A laboratory machine of about 160 kg, loaded, rolls on four castors bolted through a 3 mm tray of 304 stainless. The tray is too thin to take a castor's push alone, so each place needs local stiffening on its upper side.

- The castor has an M10 stem that rises 25 mm above the tray's underside. Its seat below is 26 mm across.
- A lock nut 11.4 mm high goes on top and must engage fully.
- Worst load: 800 N on one castor, when a threshold leaves two diagonal castors carrying. The wheel trails 16 mm from the stem, so the load also tips it.
- Nothing else stands within 40 mm of the stem's axis.
- The part stays with the tray for life and meets the occasional water drip.
- 1200 a year.

The stem sets the thickness. From 25 mm, the tray takes 3 and the nut 11.4, which leaves 10.6 mm. I use 5 mm, so thread still shows above the nut.

Five millimetres is enough to matter. Even if pad and tray bent as two loose plates, they would be 5.6 times as stiff as the tray alone (5³ + 3³ against 3³), and a weld round the edge adds to that.

A disc of 60 mm spreads the tipping load well beyond the castor's 26 mm seat and stays inside the free 40 mm radius. Being round, it can go down any way up and any way round.

It is 304 like the tray, so the two weld together without a rust spot. The laser cuts disc and 10.5 mm hole in one go, and tumbling takes off the edges.

CAD program (FreeCAD, mm):

```python
"""Castor pad."""

import FreeCAD as App
import Part
from FreeCAD import Vector

PAD_D, PAD_T = 60, 5

inside = 10.5
outside = PAD_D
high = PAD_T

result = Part.makeCylinder(outside / 2, high).cut(Part.makeCylinder(inside / 2, high + 2, Vector(0, 0, -1)))
Part.show(result)
```
